Small free-running wheels hold a sweeping tool at a fixed height over vinyl and tile. There are three on each robot, 2,400 a year in all.

Each runs on a fixed steel shoulder screw: 8 mm diameter (0.04 mm under), at least 20 mm between the faces at its ends, axis 20 mm above the floor. Normally the three share 13 N, but one alone may take the tool's full 42 N when crossing a 10 mm sill. Travel is 1 m/s, and the robot often turns on the spot, which drags the wheels sideways. They must not mark the floor, and nobody will oil them.

The axis height fixes the diameter at 40 mm. Acetal runs dry on steel and leaves no marks, so it can be wheel and bearing in one. At 42 N the bore sees 42/(8 × 19.6) = 0.27 MPa and slides at 0.2 m/s. That is light, though wear with grit in the bore is to be tested.

I turn it from rod. The section is 16 mm thick from bore to tread, and moulded solid it would sink and leave voids.

The bore is 8.2 mm, loose enough to stay free with some dust in it. The width is 19.6 mm, which leaves at least 0.4 mm of end play. Both rims are bevelled, 4 mm in radius over 6 mm of width. That leaves a tread of 7.6 mm in the middle, so no sharp edge scrapes the vinyl when the wheel is dragged sideways.

The model, in build123d:

```python
"""Height roller."""

from build123d import *

def revolved(profile):
    """A turned shape from its half section (radius, z), about Z."""
    return Solid.revolve(Face(Wire.make_polygon([(r, 0, z) for r, z in profile])), 360, Axis.Z)


GAUGE_D = 40
GAUGE_W = 20


def barrel(d, edge):
    """The outside of a small roller with bevelled rims."""
    return [(d / 2 - edge[0], 0), (d / 2, edge[1]), (d / 2, GAUGE_W - 0.4 - edge[1]), (d / 2 - edge[0], GAUGE_W - 0.4)]


ROLLER_BORE = 8.2
GAUGE_PROFILE = barrel(GAUGE_D, (4, 6))
profile = GAUGE_PROFILE

with BuildPart() as roller:
    add(revolved([(ROLLER_BORE / 2, 0), *profile, (ROLLER_BORE / 2, profile[-1][1])]))

result = roller.part
```
